A tilting frame runs in a housing on each arm of a fork; one design must serve both ends, 24 a year. Heights are from the tilt axis, stations outward from the frame's cheek.

The arm's top, with its shim, is at −299 mm, with M12 threads at stations 55, 109 and 163, 133 mm either side, and a 90 mm cable hole at 109. Between the threads it has two 10 mm dowel holes: seen from the outer end, at station 82 on the left and 136 on the right. Bearings are 170 mm outside and 28 wide: two at one end, starting at stations 99 and 167, and one at the other, at 167. A 3 mm shim lies before the pair, and a shim or a spring, 3 mm as fitted, behind the last bearing at either end; a clamp ring 200 mm across seats at 198, with six M5 screws on a 185 mm circle. A motor or encoder plate, 270 mm across with M6 screws on a 256 mm circle, seats at 209. A hose arch stands at height +160 on four M8 screws, at ±72 and stations 51 and 91; at one end two 10 mm coolant hoses and a 6 mm air tube come down through its foot at station 73. An M20 locking screw lies 185 mm below the axis; at one end its guide plate, with a switch, sits at station 183 on two M5 screws, 19 mm above and below it, and the switch's lead enters 55 mm to the side. The shaft's flange ends at station 31.

Each housing carries 2.3 kN and 400 N m. Cables pass from arm to outer end. The motor warms it by about 20 K.

I make it a hollow iron sand casting. An aluminium bore of 170 mm would open about 0.04 mm more than the steel bearing rings over 20 K, and the frame would lose its place.

One bore, ground after milling, takes either bearing arrangement. Its boss is 212 mm outside, which leaves 21 mm of iron round the bearings. An outer shell about 15 mm thick follows it as a round top on straight sides, and the space between is the cable way. It opens through the foot, 150 × 84 mm, and through two 44 mm windows in the outer face.

The foot's flange is 20 mm thick. Over bolt rows 266 mm apart, 400 N m is 1.5 kN a side, little for three M12 screws. Two reamed dowel holes keep the alignment.

A 46 mm boss carries the M20 thread through the cored space. The inner face starts at station 35, 4 mm clear of the shaft's flange. The walls have 1° of draft, and only the seats are milled.

The model, in FreeCAD:

```python
"""Trunnion housing: x across, y up from the tilt axis, z the station outward from the frame's cheek."""

import math

import FreeCAD as App
import Part
from FreeCAD import Vector

AXIS_Z = 1400  # crossing of the three axes above the floor
DRAFT = 1
PITCH = {3: 0.5, 4: 0.7, 5: 0.8, 6: 1, 8: 1.25, 10: 1.5, 12: 1.75, 16: 2, 20: 2.5, 25: 1.5}
CORE = {3: 2.5, 4: 3.3, 5: 4.2, 6: 5, 8: 6.8, 10: 8.5, 12: 10.2, 16: 14, 20: 17.5, 25: 23.5}
CLEAR = {3: 3.4, 4: 4.5, 5: 5.5, 6: 6.6, 8: 9, 10: 11, 12: 13.5, 16: 17.5}
DOWEL_D = 10
X = Vector(1, 0, 0)
Y = Vector(0, 1, 0)
Z = Vector(0, 0, 1)


def sin(a):
    return math.sin(math.radians(a))


def cos(a):
    return math.cos(math.radians(a))


def holes(at, way, d, depth, tap=0, thread=0):
    """Cylinders for a pattern of like holes: their mouths, the way in, the drilled size and depth, and the thread."""
    tools = []
    for p in at:
        tools.append(Part.makeCylinder(d / 2, depth, Vector(*p), way))
        if tap:
            tools.append(Part.makeCylinder(tap / 2, thread, Vector(*p), way))
    return tools


def clear(at, way, m, depth):
    return holes(at, way, CLEAR[m], depth)


def tapped(at, way, m, thread):
    return holes(at, way, CORE[m], thread + math.ceil(3 * PITCH[m]), m, thread)


def doweled(at, way, depth, d=DOWEL_D):
    return holes(at, way, d, depth)


def ring(n, pcd, z, first=0):
    return [(pcd / 2 * cos(first + 360 * k / n), pcd / 2 * sin(first + 360 * k / n), z) for k in range(n)]


def grid(xs, ys, zs):
    return [(x, y, z) for x in xs for y in ys for z in zs]


def both(v):
    return (-v, v)


YOKE_Z = 488
YOKE_OUT = 687
YOKE_IN = 531
YOKE_TOP = 611
ARM_X = (YOKE_OUT + YOKE_IN) / 2
ARM_FLANGE_HALF, ARM_FLANGE_T, ARM_BOLT_Y, ARM_BOLT_PITCH = 147, 20, 133, 54
ARM_BOLT_X = [ARM_X + k * ARM_BOLT_PITCH for k in (-1, 0, 1)]
ARM_DOWELS = [(ARM_X - ARM_BOLT_PITCH / 2, -ARM_BOLT_Y), (ARM_X + ARM_BOLT_PITCH / 2, ARM_BOLT_Y)]
ARM_SHIM_T = 2  # ground to suit: the two level the tilt axis and bring both housings into line
CHEEK_X = 500
MIDDLE_OD, MIDDLE_WIDTH, MIDDLE_SEAT, MIDDLE_SPACER = 170, 28, 99, 40  # 7022 and KM 22; on the right, one floating 6022 in the outer place
MIDDLE_BACK = MIDDLE_SEAT + 2 * MIDDLE_WIDTH + MIDDLE_SPACER
TRUNNION_R, TRUNNION_IN, TRUNNION_NECK_END, TRUNNION_OUT = 147, 35, 183, 212
TRUNNION_CHIN, TRUNNION_NECK_Y, TRUNNION_NECK = -140, -155, 121
TRUNNION_FOOT = YOKE_Z + YOKE_TOP + ARM_SHIM_T - AXIS_Z
TRUNNION_PAD, TRUNNION_PAD_Y, TRUNNION_PAD_END = 84, 160, 106
TRUNNION_WALL, TRUNNION_BOSS_D, TRUNNION_ROOM = 15, 212, (51, 168, 186)
TRUNNION_LIP, TRUNNION_RECESS, SHIM_T = 136, 200, 3
TRUNNION_WINDOWS, TRUNNION_WINDOW_D = [(x, -104) for x in both(96)], 44
TRUNNION_FIXTURE = clear([(*at, TRUNNION_IN) for at in TRUNNION_WINDOWS], Z, 6, TRUNNION_ROOM[0] - TRUNNION_IN)  # take the fixture's screws, and stay open as vents
TRUNNION_WEEPS = holes([(x, TRUNNION_NECK_Y, TRUNNION_OUT - 8) for x, _ in TRUNNION_WINDOWS], Y, 5, 32)  # up into the windows
TRUNNION_WAY = (150, 84)  # cable way in the foot
STOW_R = 185
STOW_BOSS_D = 46
TILT_MOTOR_D, TILT_PCD = 270, 256
TILT_STATOR_AT = 209
CLAMP_RING_AT = MIDDLE_BACK + SHIM_T
TRUNNION_BOLTS = clear([(y, TRUNNION_FOOT + ARM_FLANGE_T, x - CHEEK_X) for x in ARM_BOLT_X for y in both(ARM_BOLT_Y)], -Y, 12, ARM_FLANGE_T)
TRUNNION_DOWELS = doweled([(y, TRUNNION_FOOT, x - CHEEK_X) for x, y in ARM_DOWELS], Y, 14)
TRUNNION_RING_TAPS = tapped(ring(6, 185, CLAMP_RING_AT), -Z, 5, 14)
TRUNNION_STATOR_TAPS = tapped(ring(8, TILT_PCD, TILT_STATOR_AT, 22.5), -Z, 6, 15)
ARCH_FOOT_AT = 71
HOSE_HOLE = 40
TRUNNION_ARCH_TAPS = tapped(grid(both(72), [TRUNNION_PAD_Y], [ARCH_FOOT_AT + d for d in both(20)]), -Y, 8, 16)
TRUNNION_HOSE = holes([(0, TRUNNION_PAD_Y, ARCH_FOOT_AT + 2)], -Y, HOSE_HOLE, 40)
STOW_TAP = holes([(0, -STOW_R, TRUNNION_NECK_END)], -Z, CORE[20], TRUNNION_NECK_END - TRUNNION_IN, 20, 60)
TRUNNION_SENSOR_WAY = holes([(55, -STOW_R, TRUNNION_NECK_END)], -Z, 7, TRUNNION_NECK_END - TRUNNION_ROOM[1])
TRUNNION_GUIDE_TAPS = tapped([(0, y - STOW_R, TRUNNION_NECK_END) for y in both(19)], -Z, 5, 12)


def block(xs, ys, zs):
    return Part.makeBox(abs(xs[1] - xs[0]), abs(ys[1] - ys[0]), abs(zs[1] - zs[0]), Vector(min(xs), min(ys), min(zs)))


def barrel(d, z0, z1, at=(0, 0)):
    return Part.makeCylinder(d / 2, z1 - z0, Vector(*at, z0))


def inset(height):
    return height * math.tan(math.radians(DRAFT))


def drafted(points, z0, z1, upright=()):
    """A convex counterclockwise polygon raised from z0 to z1 with draft; the sides numbered in upright have none."""
    sides = []
    for k, (x0, y0) in enumerate(points):
        x1, y1 = points[(k + 1) % len(points)]
        length = math.hypot(x1 - x0, y1 - y0)
        nx, ny = (y1 - y0) / length, (x0 - x1) / length
        sides.append((nx, ny, nx * x0 + ny * y0 - (0 if k in upright else inset(z1 - z0))))
    top = []
    for k, (nx, ny, c) in enumerate(sides):
        mx, my, b = sides[k - 1]
        det = mx * ny - my * nx
        top.append(((b * ny - c * my) / det, (mx * c - nx * b) / det))
    wires = []
    for outline, z in ((points, z0), (top, z1)):
        corners = [Vector(x, y, z) for x, y in outline]
        wires.append(Part.makePolygon(corners + corners[:1]))
    return Part.makeLoft(wires, True, True)


def trunnion_body(stock=4):
    """The casting, with its foot, outer face and pad at their machined size and stock on the bolt ledges."""
    start, ledge = TRUNNION_IN, TRUNNION_FOOT + ARM_FLANGE_T + stock + 1
    height, neck_height = TRUNNION_OUT - start, TRUNNION_NECK_END - start

    # a round top on straight sides
    dome = Part.makeCone(TRUNNION_R, TRUNNION_R - inset(height), height, Vector(0, 0, start), Z, 180)
    skirt = drafted([(-TRUNNION_R, 0), (-TRUNNION_R, TRUNNION_CHIN), (-TRUNNION_NECK, TRUNNION_NECK_Y),
                     (TRUNNION_NECK, TRUNNION_NECK_Y), (TRUNNION_R, TRUNNION_CHIN), (TRUNNION_R, 0)], start, TRUNNION_OUT, (5,))

    neck = drafted([(-TRUNNION_NECK, ledge), (TRUNNION_NECK, ledge), (TRUNNION_NECK, TRUNNION_CHIN), (-TRUNNION_NECK, TRUNNION_CHIN)],
                   start, TRUNNION_NECK_END, (0, 2))

    # half of the flange; the draft rounds the inner corner between neck and ledge
    root = block((0, TRUNNION_NECK), (TRUNNION_FOOT, ledge), (start, TRUNNION_NECK_END))
    root = root.cut(Part.makeCone(0, inset(neck_height), neck_height, Vector(TRUNNION_NECK, ledge, start)))
    wing = drafted([(TRUNNION_NECK, TRUNNION_FOOT), (ARM_FLANGE_HALF, TRUNNION_FOOT), (ARM_FLANGE_HALF, ledge), (TRUNNION_NECK, ledge)],
                   start, TRUNNION_NECK_END, (0, 3))
    flange = [root, wing, root.mirror(Vector(), X), wing.mirror(Vector(), X)]

    pad = drafted([(-TRUNNION_PAD, TRUNNION_PAD_Y - 56), (TRUNNION_PAD, TRUNNION_PAD_Y - 56), (TRUNNION_PAD, TRUNNION_PAD_Y), (-TRUNNION_PAD, TRUNNION_PAD_Y)],
                  start, TRUNNION_PAD_END, (0, 2))
    return dome.multiFuse([skirt, neck, *flange, pad]).removeSplitter()


def trunnion_room(prints=10):
    """The cored ways round the bearing boss and down the neck."""
    start, neck_end, end = TRUNNION_ROOM
    r, neck, floor = TRUNNION_R - TRUNNION_WALL - 2, TRUNNION_NECK - TRUNNION_WALL - 2, TRUNNION_NECK_Y + TRUNNION_WALL + 4
    arc = Part.Arc(Vector(r, 0, start), Vector(0, r, start), Vector(-r, 0, start)).toShape()
    sides = Part.makePolygon([Vector(x, y, start) for x, y in (
        (-r, 0), (-r, floor + 14), (-neck, floor), (neck, floor), (r, floor + 14), (r, 0))])
    room = Part.Face(Part.Wire([arc] + sides.Edges)).extrude(Vector(0, 0, end - start))
    room = room.fuse(block(both(neck), (TRUNNION_FOOT + ARM_FLANGE_T, floor + 1), (start, neck_end)))
    room = room.cut(barrel(TRUNNION_BOSS_D, start, end))
    room = room.cut(barrel(STOW_BOSS_D, start, end, (0, -STOW_R)))

    width, height = TRUNNION_WAY
    middle = ARM_X - CHEEK_X
    way = block(both(width / 2), (TRUNNION_FOOT - prints, TRUNNION_FOOT + ARM_FLANGE_T + 1), (middle - height / 2, middle + height / 2))
    way = way.makeFillet(20, [e for e in way.Edges if e.BoundBox.YLength > 1])
    windows = [barrel(TRUNNION_WINDOW_D, end - 1, TRUNNION_OUT + prints, at) for at in TRUNNION_WINDOWS]
    return room.multiFuse([way, *windows]).removeSplitter()


housing = trunnion_body()
for side in (-1, 1):  # the ledges under the screw heads
    housing = housing.cut(block((side * (TRUNNION_NECK + 1), side * (ARM_FLANGE_HALF + 1)),
                                [TRUNNION_FOOT + ARM_FLANGE_T + d for d in (0, 10)], (TRUNNION_IN, TRUNNION_OUT)))
housing = housing.cut(trunnion_room())

# turned section: diameter, station
section = [(0, TRUNNION_IN), (TRUNNION_LIP, TRUNNION_IN), (TRUNNION_LIP, MIDDLE_SEAT - SHIM_T), (MIDDLE_OD, MIDDLE_SEAT - SHIM_T),
           (MIDDLE_OD, CLAMP_RING_AT - 1), (MIDDLE_OD + 2, CLAMP_RING_AT), (TRUNNION_RECESS, CLAMP_RING_AT),
           (TRUNNION_RECESS, TILT_STATOR_AT), (TILT_MOTOR_D, TILT_STATOR_AT), (TILT_MOTOR_D, TRUNNION_OUT - 1),
           (TILT_MOTOR_D + 2, TRUNNION_OUT), (0, TRUNNION_OUT), (0, TRUNNION_IN)]
profile = Part.Face(Part.makePolygon([Vector(d / 2, 0, z) for d, z in section]))
housing = housing.cut(profile.revolve(Vector(), Z, 360))

for pattern in (TRUNNION_BOLTS, TRUNNION_DOWELS, TRUNNION_RING_TAPS, TRUNNION_STATOR_TAPS, TRUNNION_ARCH_TAPS, TRUNNION_HOSE,
                TRUNNION_FIXTURE, TRUNNION_WEEPS, TRUNNION_SENSOR_WAY, STOW_TAP, TRUNNION_GUIDE_TAPS):
    housing = housing.cut(pattern)

result = housing.removeSplitter()
Part.show(result)
```
